- A fixing point on the outside of a blown pesticide tank, for a bracket or a sensor.
- Tank: flat area of HDPE wall, 2.5 mm thick, which must not be pierced.
- Bracket: lies on the boss 10 mm above the wall and is held by one M5 screw that reaches up to 8 mm into the boss. It is removed for service many times.
- Worst load: 140 N sideways at the bracket's face, plus the tightening torque of the screw.
- At most 26 mm across, since one boss sits beside a sensor.
- Permanent contact with spilt pesticide, sun and hosing.
- Five per tank, 100,000 a year.

The wall may not be pierced, so the boss has to be welded on, and a sound weld wants the tank's own plastic: HDPE. HDPE threads would wear out in service. I mould the boss round a knurled M5 metal insert, 8 mm long, which stands on a threaded pin in the tool.

The foot is a 24 mm disc, moulded 4 mm thick and welded by hot plate. A sideways 140 N at 10 mm height puts 1.4 N m on the weld; with a section modulus of 1,357 mm³ that is 1 N/mm², so the weld may be far from perfect.

Above the foot, a solid 24 mm cylinder would sink and cool slowly. A 13 mm core holds the insert, and six 2 mm ribs spread the bracket's pressure and stiffen the foot. Under the screw's hole 1 mm of plastic has to remain after welding, to keep it closed toward the tank. The hot plate melts away about 1 mm, which in a 3 mm foot would take this whole floor and leave the bracket's face about 9 mm above the wall instead of 10 mm. So the foot has 1 mm more on the tank's side: the boss is moulded 11 mm high and welded down to 10 mm.

The melt, 452 mm³, comes out round the foot in a bead about 2.6 mm wide. That makes 29 mm across, where 26 mm is allowed, so after welding the bead is trimmed to 1 mm beside the foot, without nicking the wall.

The model, in CadQuery:

```python
"""Tank boss. Moulded round its insert, and welded on the tank's outside by hot plate, so that no fixing pierces the wall."""

import cadquery as cq

TANK_BOSS_D = 24
TANK_BOSS = 10  # above the tank's wall, once welded
WELD_MELT = 1  # the hot plate melts this off the foot


def spokes(inner, outer, wide, count):
    """Bars from one radius to another, evenly spaced."""
    return (
        cq.Workplane("XY", origin=(0, 0, 3))
        .polarArray((inner + outer) / 2, 0, 360, count)
        .rect(outer - inner, wide)
        .extrude(TANK_BOSS - 3, taper=1)
    )


result = (
    cq.Workplane("XY", origin=(0, 0, -WELD_MELT))
    .circle(TANK_BOSS_D / 2)
    .extrude(3 + WELD_MELT)
    .faces(">Z")
    .workplane()
    .circle(13 / 2)
    .extrude(TANK_BOSS - 3, taper=1)
    .union(spokes(5, TANK_BOSS_D / 2 - 0.5, 2, 6))
    .faces(">Z")
    .workplane(origin=(0, 0, TANK_BOSS))
    .cboreHole(5, 6, 8, depth=TANK_BOSS - 1)
)
```
